The floor pan of a 2.8 kg robot vacuum carries every module indoors and slides over 15 mm sills; 60,000 a year. In millimetres from the body's centre on the floor (y rearward), the shell, radius 173.5, screws on at height 66 at (±143, 68), (±114, 112), (±62, −70), (12, −2), wheel modules at height 25 at (±95, −24), (±110, 54.5), (±127, 54.5), main board at 43 at (±50, −50), (±50, −116), and blower at 57.5 at (−11.5, −14.5), (−65.5, −42), (−94, 6). It also takes a 156×45 roller tunnel at y 42, 74×68×19 battery at y −61.5, 4 mm caster stem at y −125, brush drives at (±111, −87), 206.4 wide bin from y 68.5, cliff boards at (0, −152), (±154.8, −32), dock contacts at (±33, −119), height 10, 21×15 rocker switch (cut-out 19.2×13) at (58, −8), a bumper floating outside radius 164.7 with 4 mm of travel, its posts passing the rim at (±47.5, −156.5), (±163.3, −14), its springs seated at (±22, −149), height 42, and its switches at (±75, −138), height 32, and the hand-removed roller guard and mop.

So many seats at fixed places call for one piece, and 60,000 a year pays for the mould: ABS, with every opening, well and post drawn straight up or down.

The dock contacts put the pan's underside at 10 mm. A 15 mm sill would stop a flat edge there, so the rim steps up to 22.5 mm and a ramp joins the two, rising 12.5 mm over 13 mm of radius. Its inside corners are rounded by 2 mm. At the rear the bin's bay cuts rim and ramp away: over 207 mm of width the pan ends in an edge 3 mm high, with its foot at 10 mm, and a 15 mm sill would catch a square one when the robot backs up. A bevel alone doesn't help, as the sill stands higher than the whole edge; the bin behind it must lift the pan first, and its underside, at 13.1 mm, is too high for that. So the bin's designer is asked to bring the underside down by 3.1 mm, to 10 mm, from 1 mm behind the edge on, with the sloped rear carried on down to there. The pan's edge is bevelled from below, 1.5 mm high at 45°, to allow for the bin's play. The roller guard's steep rear wall, 4.6 mm high, would catch next; its designer is asked for a 30° slope, 8 mm long, in its place. Until bin and guard are changed, such a sill still stops the robot on its way back.

The pan is 3 mm thick and the ledge round it 2.5 mm. Ribs 1.8 mm thick and 11 mm high stiffen the pan between the wells, and the wells' own walls help. The shell's pillars are hollow from below: that keeps their walls thin against sink marks and lets the screws go in from underneath. The battery's well is 76 by 70 mm at its mouth, 1 mm clear all round. Guard and mop hook through slots onto short walls, so they pull off by hand.

CAD program (build123d, mm):

```python
"""Chassis."""

import collections
import math
from build123d import *

WALL = 2
FLOOR = 2.5
DRAFT = 1
FINE_DRAFT = 0.6
INSIDE_R, ROOT_R = 1, 0.8  # inside corners between walls; roots of ribs, blades and bosses
LEAD_IN = 0.4  # chamfer of bores and spigots
BOSS, PILOT, CLEAR = 6, 2.3, 3.3  # for 2.9 mm thread-forming screws
SMALL_BOSS = 4.6
SMALL_PILOT = 1.7
BODY_R = 173.5
SHELL_FRONT = 1
BIN_HALF = 103.2
BIN_FRONT = 68.5
BIN_GATE = 115
BIN_OVERTRAVEL = 0.4
SKIRT_RIB = (49.5, 52)
BRUSH_AT = (111, -87)
PAN_Z, PAN_R, RAMP_R, FRONT_R = 10, 140, 153, 164.7
PAN_TOP = PAN_Z + 3
LEDGE_Z = 22.5
LEDGE_TOP = LEDGE_Z + FLOOR
BAY_HALF = BIN_HALF + 0.4
PILLAR_TOP = 66
RIM_PILLARS, DECK_PILLARS = [(s * x, y) for x, y in ((143, 68), (114, 112)) for s in (1, -1)], [(62, -70), (-62, -70), (12, -2)]
PILLARS = RIM_PILLARS + DECK_PILLARS
BATTERY, BATTERY_Y = (74, 68, 19), -61.5  # four 18650 cells side by side
PAD_SQUEEZED = 1.3
LEAD_HATCH = (-10, 30, -92, -45)
CABLE_FORK = (62, -80.5, 53)  # x, y and floor of its slot
DOOR = (100, 77)
DOOR_SCREWS = [(s * 45.5, BATTERY_Y - 10) for s in (1, -1)]
CASTER_Y = -125
CASTER_ROOF = 26.5
CASTER_SOCKET = 37
PAD_AT, PAD, PAD_T, PAD_TAB = (33, -119), 16, 0.4, 6
ROCKER_AT = (58, -8)
CLIFF_FRONT, CLIFF_FLANK = -152, (154.8, -32)  # ahead of the caster; ahead of each wheel and outside its track
CLIFF_Z, CLIFF_PITCH, CLIFF_LENS = 32, 20, (16, 9.5, 1)
VENT_ANGLES = [s * a for a in range(121, 131, 2) for s in (1, -1)]
HOOK_Z = 19
GUARD_HOOKS = [(25, 13.5, -90), (-25, 13.5, -90), (93, 65.6, 90), (-93, 65.6, 90)]  # x, y, the way the barb looks
MOP_HOOKS = [(112, 81, 0), (-112, 81, 180)]
MOP_PEGS, MOP_PEG = [(s * 55, 82.7) for s in (1, -1)], 4  # they take the cloth's drag and knocks off the hooks
BUMPER_TRAVEL, NOTCH_ANGLE, BUMP_ANGLE = 4, 55, 30  # the notches' flanks and the switches, from the centre line
BUMP_STROKE = BUMPER_TRAVEL * math.cos(math.radians(BUMP_ANGLE))
BUMPER_POSTS = [(s * x, y) for x, y in ((47.5, -156.5), (163.3, -14)) for s in (1, -1)]
BUMP_SPRING_X, BUMP_SPRING_Z, BUMP_SPRING_Y = 22, 42, (-167, -149)
SWITCH_PITCH = 9.5
LEVER_HOME = 7.85
BUMP_SWITCH = (-4, LEVER_HOME - FRONT_R - 0.1, 32)  # x and y midway between its holes, before it is turned by BUMP_ANGLE; z of its seat
WHEEL_STAGES = [(0.5, 12, 42), (0.6, 13, 52), (0.8, 13, 46)]  # 49.5 to 1
CASE_TOP = 14.5


def centres(stages):
    """Distances of the shafts of a straight gear train from its motor."""
    return [sum(m * (a + b) / 2 for m, a, b in stages[:k]) for k in range(len(stages) + 1)]


def polar(r, angle, at=(0, 0)):
    return at[0] + r * math.cos(math.radians(angle)), at[1] + r * math.sin(math.radians(angle))


def turned(point, angle):
    return polar(math.hypot(*point), math.degrees(math.atan2(point[1], point[0])) + angle)


def mirrored(points):
    return [(s * x, y) for x, y in points for s in (1, -1)]


AXLE_Y = 8
ARM_X = 127
ARM_RISE = 7
ARM_SHAFTS = centres(WHEEL_STAGES)
ARM = ARM_SHAFTS[-1]
ARM_ANGLE = -math.degrees(math.asin(ARM_RISE / ARM))
AXLE = polar(ARM, ARM_ANGLE)
PIVOT_Y = AXLE_Y - AXLE[0]
HOUSING_SPAN = (-14, 98)
HOUSING_BACK, MOTOR_FACE, HOUSING_RIM = -27, -7.5, 19
HOUSING_FEET = [(95, -24), (110, 54.5), (127, 54.5)]  # on the chassis
ROLLER_Y = 42
TUNNEL_R, TUNNEL_HALF = 22.5, 78
TUNNEL_FEET = mirrored([(52, 15), (82.5, 59.5)])
BRUSH_CASE_ANGLE = 205
BRUSH_EARS = [(x, s * y) for x, y in ((10, 23.3), (37, 21)) for s in (1, -1)]
HUB_R = 16
BRUSH_DISH = (25, 14.5)  # room for the tufts under the pan: radius, and height at the hub
FAN_AT = (-50, -2)
FAN_TOP = 61.5
FAN_FEET = [(38.5, -12.5), (-15.5, -40), (-44, 8)]
MOUNT_T = 2
FAN_POST_TOP = FAN_TOP - WALL - MOUNT_T
MAIN_AT = (0, -83, 43)
MAIN_HOLES = mirrored([(50, 33), (50, -33)])


def discs(d, points=((0, 0),)):
    with BuildSketch() as sketch:
        with Locations(*points):
            Circle(d / 2)
    return sketch.sketch


def polygon(points, r=0):
    area = sum(a[0] * b[1] - a[1] * b[0] for a, b in zip(points, [*points[1:], points[0]]))
    with BuildSketch() as sketch:
        Polygon(*(points if area > 0 else points[::-1]), align=None)
        if r:
            fillet(sketch.vertices(), r)
    return sketch.sketch


def rect(x0, x1, y0, y1, r=0):
    return polygon([(x0, y0), (x1, y0), (x1, y1), (x0, y1)], r)


def plate(w, h, at=(0, 0), r=0):
    return rect(at[0] - w / 2, at[0] + w / 2, at[1] - h / 2, at[1] + h / 2, r)


def slot(a, b, width):
    with BuildSketch() as sketch:
        SlotCenterPoint(((a[0] + b[0]) / 2, (a[1] + b[1]) / 2), b, width)
    return sketch.sketch


def prism(sketches, z0, z1, draft=0):
    """Solids of the sketch's size at z0 that narrow toward z1 by the draft angle."""
    solids = []
    for face in (f for s in (sketches if isinstance(sketches, list) else [sketches]) for f in s.faces()):
        solid = Solid.extrude(Pos(Z=z0) * face, (0, 0, z1 - z0))
        if draft:
            sides = [f for f in solid.faces() if abs(f.normal_at().Z) < 0.1]
            solid = solid.draft(sides, Plane((0, 0, z0), z_dir=(0, 0, z1 - z0)), draft)
        solids.append(solid)
    return solids


def pad(sketch, z0, z1, draft=0, on=Location()):
    add([on * s for s in prism(sketch, z0, z1, draft)])


def pocket(sketch, z0, z1, draft=0, on=Location()):
    add([on * s for s in prism(sketch, z0, z1, draft)], mode=Mode.SUBTRACT)


def inside_corners(part, *heights):
    """The sharp inside corners of a solid; with heights, only the level ones there."""
    sides = collections.defaultdict(list)
    for face in part.faces():
        for edge in face.edges():
            sides[edge].append((edge % 0.5, face.normal_at(edge @ 0.5)))
    edges = [e for e, faces in sides.items() if len(faces) == 2 and faces[0][1].cross(faces[1][1]).dot(faces[0][0]) < -0.5]
    return ShapeList(e for e in edges if not heights or any(abs((e @ 0).Z - z) + abs((e @ 0.5).Z - z) < 0.01 for z in heights))


def rooted(sketches, root, tip, draft, r=ROOT_R):
    """Prisms that are round in their inside corners and flare by a radius into the wall that they stand on."""
    solids = []
    for face in (f for s in (sketches if isinstance(sketches, list) else [sketches]) for f in s.faces()):
        foot = Solid.extrude(Pos(Z=root) * Face(face.outer_wire().offset_2d(r + 0.1, Kind.INTERSECTION)), (0, 0, math.copysign(0.3, root - tip)))
        corners = [v for e in inside_corners(Solid.extrude(face, (0, 0, 1))) for v in face.vertices() if e.distance_to(v) < 0.01]
        solid = prism(face.fillet_2d(r + 0.2, corners) if corners else face, root, tip, draft)[0].fuse(foot)
        solids.append(solid.fillet(r, inside_corners(solid, root)))
    return solids


def domed(sketch, mouth, floor, draft, r=INSIDE_R):
    """Prisms whose far edge is rounded, for pockets."""
    return [s.fillet(r, s.edges().group_by(Axis.Z)[-1 if floor > mouth else 0]) for s in prism(sketch, mouth, floor, draft)]


def spin(section, mode=Mode.ADD, half_angle=180):
    """Revolves an (r, z) section about z, evenly to both sides of the front."""
    section = polygon(section) if isinstance(section, list) else section
    start = Rot(Z=-90 - half_angle) if half_angle < 180 else Location()
    revolve(start * (Plane.XZ * section), Axis.Z, 2 * half_angle, mode=mode)


def pilots(points, mouth, floor, d=PILOT):
    """Cored holes for thread-forming screws."""
    return prism(discs(d + 0.1, points), mouth, floor, FINE_DRAFT)


def lead_in(d, points, mouth, floor, edge=LEAD_IN):
    """Chamfers the mouth of a bore that runs toward floor."""
    pocket(discs(d + 2 * edge, points), mouth, mouth + math.copysign(edge + 0.1, floor - mouth), 45)


def float_windows(points, r):
    """The room that pegs of the bumper sweep, and a little more behind them."""
    x, y = polar(1.1 * BUMP_STROKE / math.cos(math.radians(NOTCH_ANGLE - BUMP_ANGLE)), 90 - NOTCH_ANGLE)
    with BuildSketch(mode=Mode.PRIVATE) as window:
        Polygon((0, 0), (x, y), (0, 1.1 * BUMPER_TRAVEL), (-x, y), align=None)
        offset(amount=r)
    return [Pos(p) * window.sketch for p in points]


def hook_places(hooks):
    return [Pos(x, y) * Rot(Z=a) for x, y, a in hooks]


BRUSH_CASE = Pos(*BRUSH_AT, LEDGE_TOP) * Rot(Z=BRUSH_CASE_ANGLE)
CLIFF_PLACES = [Pos(0, CLIFF_FRONT), *(Pos(s * CLIFF_FLANK[0], CLIFF_FLANK[1]) * Rot(Z=-90 * s) for s in (1, -1))]
BRUSH_FEET = mirrored([tuple((BRUSH_CASE * Pos(p)).position)[:2] for p in BRUSH_EARS])
FAN_POSTS = [(FAN_AT[0] + x, FAN_AT[1] + y) for x, y in FAN_FEET]
MAIN_POSTS = [(MAIN_AT[0] + x, MAIN_AT[1] + y) for x, y in MAIN_HOLES]
SWITCH_POSTS = mirrored([turned((BUMP_SWITCH[0] + s * SWITCH_PITCH / 2, BUMP_SWITCH[1]), BUMP_ANGLE) for s in (1, -1)])
BATTERY_Z = PAN_Z + WALL
WELL_ROOF = BATTERY_Z + BATTERY[2] + PAD_SQUEEZED
ROCKER_ROOF = PAN_Z + 6


def wheel_opening(s, grow=0):
    x0, x1, x2 = ARM_X + HOUSING_BACK + WALL - grow, ARM_X + MOTOR_FACE + WALL - grow, ARM_X + HOUSING_RIM + 0.2 + grow
    y0, y1, y2 = PIVOT_Y + HOUSING_SPAN[0] + 8 - grow, PIVOT_Y + 9 - grow, PIVOT_Y + HOUSING_SPAN[1] - 3.5 + grow
    return polygon([(s * x, y) for x, y in ((x0, y1), (x1, y1), (x1, y0), (x2, y0), (x2, y2), (x0, y2))], 1.5)


# The pan that carries every module
wells = [  # outline by its growth, roof, radius under the roof (none where a door or window seats)
    (lambda g: plate(DOOR[0] + 0.6 + 2 * g, DOOR[1] + 0.6 + 2 * g, (0, BATTERY_Y), 4 + g), PAN_Z + WALL, 0),
    (lambda g: plate(BATTERY[0] + 2 + 2 * g, BATTERY[1] + 2 + 2 * g, (0, BATTERY_Y), 2 + g), WELL_ROOF, INSIDE_R),
    (lambda g: discs(39 + 2 * g, [(0, CASTER_Y)]), CASTER_ROOF, INSIDE_R),
    (lambda g: discs(2 * (HUB_R + 0.7 + g), mirrored([BRUSH_AT])), LEDGE_Z, INSIDE_R),
    (lambda g: plate(22 + 2 * g, 11 + 2 * g, (0, CLIFF_FRONT), 1.5 + g), LEDGE_Z, 0),
    (lambda g: plate(28 + 2 * g, 22 + 2 * g, ROCKER_AT, 2 + g), ROCKER_ROOF, INSIDE_R),
]
posts = [(MAIN_POSTS, MAIN_AT[2]), (FAN_POSTS, FAN_POST_TOP)]
catches = hook_places(GUARD_HOOKS + MOP_HOOKS)
back = BUMP_SPRING_Y[1] - (BUMP_SPRING_Z - PAN_Z) * math.tan(math.radians(FINE_DRAFT))
cradles = [Pos(s * BUMP_SPRING_X, back) for s in (1, -1)]
cradle = polygon([(s * x, y) for s in (1, -1) for x, y in [(5, -5), (5, 2.6), (1.1, 2.6), (1.1, 6.5)][::s]], ROOT_R)
stop = BIN_FRONT - BIN_OVERTRAVEL
fork_x, fork_y, fork_z = CABLE_FORK
dishes = [Pos(*p, PAN_Z) * Solid.make_cone(BRUSH_DISH[0], HUB_R, BRUSH_DISH[1] - PAN_Z) for p in mirrored([BRUSH_AT])]
with BuildSketch() as ramp:
    add(polygon([(PAN_R, PAN_Z), (RAMP_R, LEDGE_Z), (180, LEDGE_Z), (180, PAN_Z)]))
    fillet(ramp.vertices().sort_by_distance((RAMP_R, LEDGE_Z))[0], 2 * INSIDE_R)
with BuildPart() as chassis:
    spin([(0, PAN_Z), (BODY_R - 0.2, PAN_Z), (BODY_R - 0.2, LEDGE_TOP), (RAMP_R - 1, LEDGE_TOP), (PAN_R - 1, PAN_TOP), (0, PAN_TOP)])
    fillet(inside_corners(chassis.part, PAN_TOP), 2 * INSIDE_R)  # at the foot of the ramp
    pocket(rect(-180, 180, -180, SHELL_FRONT) - Rot(Z=90) * discs(2 * FRONT_R), PAN_Z, LEDGE_TOP)
    pad((discs(2 * BODY_R - 5.6) - discs(2 * BODY_R - 9)) & rect(-180, 180, 5, 128), LEDGE_TOP, LEDGE_TOP + 2.5)  # register for the shell
    wall = discs(2 * FRONT_R - 0.2) - discs(2 * FRONT_R - 4.8)
    pad([wall & polygon([(0, 0), polar(220, s * 35.5 - 90), polar(220, s * 70 - 90)]) for s in (1, -1)], LEDGE_Z, SKIRT_RIB[0], FINE_DRAFT)  # front wall
    fillet([e for e in inside_corners(chassis.part, LEDGE_TOP).filter_by(GeomType.CIRCLE) if e.radius < FRONT_R - 1 or FRONT_R < e.radius < BODY_R - 4], ROOT_R)  # on their inner sides
    lip = rect(FRONT_R - 3.2, FRONT_R - 0.4, LEDGE_TOP - 0.3, LEDGE_TOP + 3) - rect(FRONT_R - 6, FRONT_R - 2.2, LEDGE_TOP, LEDGE_TOP + 6, ROOT_R)
    spin(lip, half_angle=88)
    ribs = [rect(-98, 98, 7, 8.8), rect(-90, 90, -109, -107.2), *(rect(x - 0.9, x + 0.9, -22, 8) for x in (-27, 0, 30)), *(rect(s * 79, s * 80.8, -108, 8) for s in (1, -1)),
            *(rect(s * 39, s * x, y, y + 1.8) for x, y in ((100, -33), (122, -59)) for s in (1, -1))]
    add(rooted(ribs[0] + ribs[1:], PAN_TOP, LEDGE_TOP - 1, FINE_DRAFT))
    for outline, roof, _ in wells:  # the battery's well stands on the roof of its door's
        add(rooted(outline(FLOOR), BATTERY_Z + FLOOR if roof == WELL_ROOF else PAN_TOP, roof + FLOOR, DRAFT, INSIDE_R))
    add(rooted([wheel_opening(s, FLOOR) for s in (1, -1)], PAN_TOP, LEDGE_TOP, DRAFT, INSIDE_R))
    add([Pos(Z=PAN_TOP - PAN_Z - 0.1) * dish for dish in dishes])
    add([  # bay walls with the bin's stops, pillars, cable forks, posts, spring seats and latch walls
        *rooted([rect(s * (BAY_HALF - 1), s * (BAY_HALF + FLOOR), stop - FLOOR, 120) + rect(s * 98.5, s * BAY_HALF, stop - FLOOR, stop + 1) for s in (1, -1)], PAN_TOP, LEDGE_TOP, FINE_DRAFT),
        *rooted([rect(s * (fork_x - 1.2), s * (fork_x + 1.2), fork_y - 7.5, fork_y + 7) for s in (1, -1)], PAN_TOP, fork_z + 10, FINE_DRAFT),
        *rooted(discs(11.3, DECK_PILLARS), PAN_TOP, PILLAR_TOP, DRAFT), *rooted(discs(10.8, RIM_PILLARS), LEDGE_TOP, PILLAR_TOP, DRAFT),
        *(s for points, top in posts for s in rooted(discs(9.5, points), PAN_TOP, top - 10, DRAFT)),
        *prism(discs(BOSS + 0.8, BRUSH_FEET), PAN_Z, LEDGE_TOP + CASE_TOP - WALL, DRAFT),
        *prism(discs(SMALL_BOSS + 0.5, SWITCH_POSTS), PAN_Z, BUMP_SWITCH[2], FINE_DRAFT),
        *prism([p * (cradle - rect(-2.8, 2.8, -6, 0)) for p in cradles], PAN_Z, BUMP_SPRING_Z + 5, FINE_DRAFT),
        *prism([p * rect(-1.1, 1.1, -5, 1) for p in cradles], PAN_Z, BUMP_SPRING_Z - 3.1, FINE_DRAFT),
        *rooted([p * rect(0.23, 2.4, -7, 7) for p in catches], PAN_TOP, HOOK_Z, FINE_DRAFT),
    ])
    spin(ramp.sketch, Mode.SUBTRACT)  # threshold ramp
    add([s for outline, roof, r in wells for s in (domed(outline(0), PAN_Z, roof, DRAFT, r) if r else prism(outline(0), PAN_Z, roof, DRAFT))], mode=Mode.SUBTRACT)
    add(dishes, mode=Mode.SUBTRACT)
    pocket([wheel_opening(s) for s in (1, -1)], PAN_Z, LEDGE_TOP, DRAFT)
    pocket(rect(-BAY_HALF, BAY_HALF, stop, 180), PAN_TOP, LEDGE_TOP + 5, -FINE_DRAFT)  # bin bay
    pocket([plate(4, 7, (s * fork_x, fork_y)) for s in (1, -1)], fork_z, fork_z + 10, -DRAFT)
    pocket(rect(-BAY_HALF + 0.2, BAY_HALF - 0.2, 90, 180) - discs(2 * PAN_R - 3), PAN_Z, PAN_TOP)
    rear = prism(rect(-BAY_HALF + 0.2, BAY_HALF - 0.2, 80, 180), PAN_Z, PAN_TOP)[0]
    add(rear - Pos(Z=PAN_Z) * Solid.make_cone(PAN_R - 3, PAN_R, PAN_TOP - PAN_Z), mode=Mode.SUBTRACT)  # bevels the lower half of the rear edge, which follows the bin over a sill
    pocket(plate(10, 80, (0, BIN_GATE + 35), 4), PAN_TOP, PAN_TOP - 0.8)  # clears the bin's gate
    cliff_posts = [tuple((p * Pos(s * CLIFF_PITCH / 2, 0)).position)[:2] for p in CLIFF_PLACES for s in (1, -1)]
    screwed = [*((points, top - 10, top, BOSS, PILOT) for points, top in posts), (mirrored(HOUSING_FEET), PAN_TOP, LEDGE_TOP, BOSS, PILOT),
               (DOOR_SCREWS, PAN_Z + WALL + FLOOR, 22, BOSS, PILOT), (cliff_posts, LEDGE_TOP, CLIFF_Z, SMALL_BOSS, SMALL_PILOT)]
    add([
        *(s for points, foot, top, d, _ in screwed if d == BOSS for s in rooted(discs(d + 0.2, points), foot, top, FINE_DRAFT)),
        *prism(discs(SMALL_BOSS, cliff_posts), CLIFF_Z, LEDGE_TOP, -FINE_DRAFT),
        *rooted(discs(8.5, [(0, CASTER_Y)]), CASTER_ROOF + FLOOR, CASTER_SOCKET, DRAFT),
    ])
    add([  # cores of the pillars, and pilot holes
        *prism(discs(8.2, PILLARS), PAN_Z, PILLAR_TOP - FLOOR, DRAFT), *prism(discs(CLEAR, PILLARS), PILLAR_TOP - FLOOR, PILLAR_TOP),
        *(s for points, top in posts for s in prism(discs(5.4, points), PAN_Z, top - 12, DRAFT)),
        *(s for points, foot, top, _, d in screwed for s in (pilots(points, PAN_Z + WALL, top) if points is DOOR_SCREWS else pilots(points, top, foot, d))),
        *prism(discs(3.4, [p for p in BRUSH_FEET if math.hypot(*p) < RAMP_R]), PAN_Z, LEDGE_TOP - WALL, DRAFT), *pilots(BRUSH_FEET, LEDGE_TOP + CASE_TOP - WALL, LEDGE_TOP),
        *prism(discs(4.4, [(0, CASTER_Y)]), CASTER_ROOF, CASTER_SOCKET, FINE_DRAFT), *pilots(SWITCH_POSTS, BUMP_SWITCH[2], LEDGE_TOP - 0.5, SMALL_PILOT),
    ], mode=Mode.SUBTRACT)
    openings = [
        discs(16, mirrored([BRUSH_AT])), rect(*LEAD_HATCH, 3), discs(CLEAR, TUNNEL_FEET), discs(MOP_PEG + 0.3, MOP_PEGS),
        plate(19.4, 13, ROCKER_AT),  # panel cut-out of the 21 x 15 rocker switch
        rect(-TUNNEL_HALF, TUNNEL_HALF, ROLLER_Y - TUNNEL_R, ROLLER_Y + TUNNEL_R, 1) + rect(-87, 99, ROLLER_Y - 12, ROLLER_Y + 10, 1),
        *(p * plate(12, 6.5, r=1) for p in CLIFF_PLACES),
        *(slot(polar(157, a - 90), polar(166, a - 90), 2.6) for a in VENT_ANGLES),
        *float_windows(BUMPER_POSTS, 5.9),
        *(p * rect(-3.2, 0.2, -4.5, 4.5) for p in catches),
        *(plate(1.2, PAD_TAB + 0.1, (x + s * (PAD - PAD_T) / 2, y)) for x, y in mirrored([PAD_AT]) for s in (1, -1)),
    ]
    pocket(openings, PAN_Z - 1, WELL_ROOF + FLOOR)
    lead_in(16, mirrored([BRUSH_AT]), LEDGE_TOP, LEDGE_Z, ROOT_R)  # takes the root of the gear case's boss
    pad([p * plate(1.3, 9) for p in CLIFF_PLACES], LEDGE_Z, CLIFF_Z - 2.2, FINE_DRAFT)  # baffles between emitter and receiver
    pocket([p * plate(CLIFF_LENS[0] + 0.3, CLIFF_LENS[1] + 0.3, r=2.6) for p in CLIFF_PLACES], LEDGE_Z + CLIFF_LENS[2], LEDGE_Z - 3, -DRAFT)

result = chassis.part
```
